Your part turns a piston's 11 mm stroke into 8 mm at each of three gripper jaws, at 120°. Lifting opens them, lowering closes them. Z is from the wrist face, with the jaws closed.

Each jaw has a sloping inner face with a T-slot along it. The face is 14.5 mm from the axis at Z 27.8 and leans inward going up, 8 in 11. Square to the face, the slot is 5.4 wide for 3 mm, then 10.4 wide for 3.5 mm. It ends at Z 45.5.

The rod runs in a Ø14 bronze bush, Z 22.9 to 27.5, and an O-ring below it. It ends at Z 7 in the piston's Ø13.96 pilot, held by an M5 × 12 screw. The chamber's floor is Z 27.5, its lid Z 46.8. Force is up to 1,990 N down and 2,110 N up, greased. Long fingers tip the jaws slightly. We make 1,200 a year.

Rod and hooks are one piece, so the force crosses no joint between them. 16MnCr5 is turned, milled to three arms with a groove in each flank, case-hardened for the ramps, and ground; the rod is hard-chromed.

The head is 6.5 mm high. Fully lifted its top is at Z 45.3, still inside the slot, so the hook keeps its full bearing length at both ends of travel.

Each hook is 10 mm wide on a 4 mm neck. R0.5 roots ease the stress there and stay clear of the jaw's lips. At 8 bar a hook presses its lips with about 990 N, over 2 × 2.3 × 6.5 mm: 33 MPa.

A tipped jaw would bear on the thin upper edge, so the top 1.5 mm of the closing ramp falls away by 0.3. The rod's end has a slim taper that passes the O-ring without cutting it.

CAD program (FreeCAD, mm):

```python
"""Wedge hook."""

import FreeCAD as App
import Part
from FreeCAD import Vector
from math import atan2, cos, degrees, radians, sin, tan

JAW_STROKE = 8
PISTON_STROKE = 11
SLOPE = JAW_STROKE / PISTON_STROKE
RAMP = degrees(atan2(JAW_STROKE, PISTON_STROKE))  # from the cylinder's axis
PITCH = {2.5: 0.45, 3: 0.5, 4: 0.7, 5: 0.8, 8: 1.25}
TAP_DRILL = {2.5: 2.1, 3: 2.5, 4: 3.3, 5: 4.2, 8: 6.8}
DRILL_POINT = 140
RUN_OUT = 2  # pitches of drilled hole under a thread
LEAD_IN = 0.3
RING_LEAD, RING_LEAD_L = 0.4, 0.7  # 30 degree lead-in that an O-ring passes
RUNNING = 0.04
COATED_PLAY = 0.08  # before coating
ROD_D = 14
COVER_TOP = 7.4
WEB_TOP = 1.6
PILOT_DEPTH = 2
PISTON_THREAD = 5
ROD_TAPPED = 9
ROD_END_Z = COVER_TOP + WEB_TOP - PILOT_DEPTH
JAW_BOTTOM = 27.8
WEDGE_H, WEDGE_R, WEDGE_FILLET = 6.5, 22, 12
HOOK_W, HOOK_T, WEB_W = 10, 3.5, 5
RAMP_FOOT, LIP_T = 14.5, 3
BACK_GAP = 0.4
HOOK_ROOT_R = 0.5
NECK_W = WEB_W - 2 * HOOK_ROOT_R  # the roots' radii lie within the web's width, clear of the jaw's lips
HOOK_LEAD_L = 1.5  # the closing ramp is relieved at its top, so that a jaw that tips doesn't bear on the hook's thin edge
HOOK_LEAD_START = WEDGE_H / cos(radians(RAMP)) - SLOPE * LIP_T - HOOK_LEAD_L  # up the ramp, from its foot
RAMP_PLANE = App.Placement(Vector(RAMP_FOOT, 0, JAW_BOTTOM), App.Rotation(Vector(0, 1, 0), -RAMP))
ORIGIN, Z_AXIS = Vector(0, 0, 0), Vector(0, 0, 1)


def polar(angle, out, across=0):
    """The point that lies `out` along the direction `angle` and `across` to its left."""
    c, s = cos(radians(angle)), sin(radians(angle))
    return Vector(out * c - across * s, out * s + across * c, 0)


def revolved(points):
    """The solid that a closed profile in the XZ plane sweeps around Z."""
    profile = [Vector(x, 0, z) for x, z in points]
    return Part.Face(Part.makePolygon(profile + profile[:1])).revolve(ORIGIN, Z_AXIS, 360)


def tapped(thread, depth, z):
    """A blind tapped hole that goes up from z and ends in the drill's point."""
    d = TAP_DRILL[thread]
    drilled = depth + RUN_OUT * PITCH[thread]
    tip = drilled + d / 2 / tan(radians(DRILL_POINT / 2))
    return revolved([(0, z), (thread / 2, z), (thread / 2, z + depth), (d / 2, z + depth),
                     (d / 2, z + drilled), (0, z + tip)])


def star(length, width, crotch_r):
    """Three arms at 120 degrees, rounded where they meet."""
    crotch = width / 2 / tan(radians(60))
    tangent = crotch + crotch_r / tan(radians(60))
    middle = (width / 2 + crotch_r) / sin(radians(60)) - crotch_r
    edges = []
    for turn in (0, 120, 240):
        a, b = polar(turn, length, -width / 2), polar(turn, length, width / 2)
        c, d = polar(turn, tangent, width / 2), polar(turn + 120, tangent, -width / 2)
        edges += [Part.LineSegment(a, b).toShape(),
                  Part.LineSegment(b, c).toShape(),
                  Part.Arc(c, polar(turn + 60, middle), d).toShape(),
                  Part.LineSegment(d, polar(turn + 120, length, -width / 2)).toShape()]
    return Part.Face(Part.Wire(edges))


def wedge_outline():
    return star(WEDGE_R, HOOK_W, WEDGE_FILLET)


def hook_grooves():
    """The grooves in both flanks of the hook on +X: rounded at their roots, with a lead-in at the top of the closing ramp."""
    ramp, run_out = LIP_T + RUNNING / 2, WEDGE_H
    lead_end = (ramp + run_out * LEAD_IN / HOOK_LEAD_L, HOOK_LEAD_START + run_out)
    floor = -NECK_W / 2
    points = [Vector(x, floor, z) for x, z in (
        (-BACK_GAP, -run_out), (ramp, -run_out), (ramp, HOOK_LEAD_START), lead_end, (-BACK_GAP, lead_end[1]))]
    groove = Part.Face(Part.makePolygon(points + points[:1])).extrude(Vector(0, -HOOK_W / 2, 0))
    roots = [e for e in groove.Edges if abs(e.CenterOfMass.y - floor) < 1e-6]
    groove = groove.makeFillet(HOOK_ROOT_R, roots)
    both = [groove, groove.mirror(ORIGIN, Vector(0, 1, 0))]
    return [g.transformed(RAMP_PLANE.toMatrix()) for g in both]


grooves = hook_grooves()
wedge = wedge_outline().extrude(Vector(0, 0, WEDGE_H))
wedge.translate(Vector(0, 0, JAW_BOTTOM))

# Each arm: the ramp that opens the jaw, and a groove in each flank whose outer wall closes it
opening = Part.makeBox(WEDGE_R, 2 * HOOK_W, 4 * WEDGE_H,
                       Vector(LIP_T + HOOK_T - RUNNING / 2, -HOOK_W, -2 * WEDGE_H))
opening = opening.transformed(RAMP_PLANE.toMatrix())
for turn in (0, 120, 240):
    for tool in [opening] + grooves:
        wedge = wedge.cut(tool.rotated(ORIGIN, Z_AXIS, turn))

rod = (ROD_D - COATED_PLAY) / 2
wedge = wedge.fuse(revolved([(0, ROD_END_Z), (rod - RING_LEAD, ROD_END_Z), (rod, ROD_END_Z + RING_LEAD_L),
                             (rod, JAW_BOTTOM), (0, JAW_BOTTOM)])).removeSplitter()
wedge = wedge.cut(tapped(PISTON_THREAD, ROD_TAPPED, ROD_END_Z))

result = wedge.removeSplitter()
Part.show(result)
```
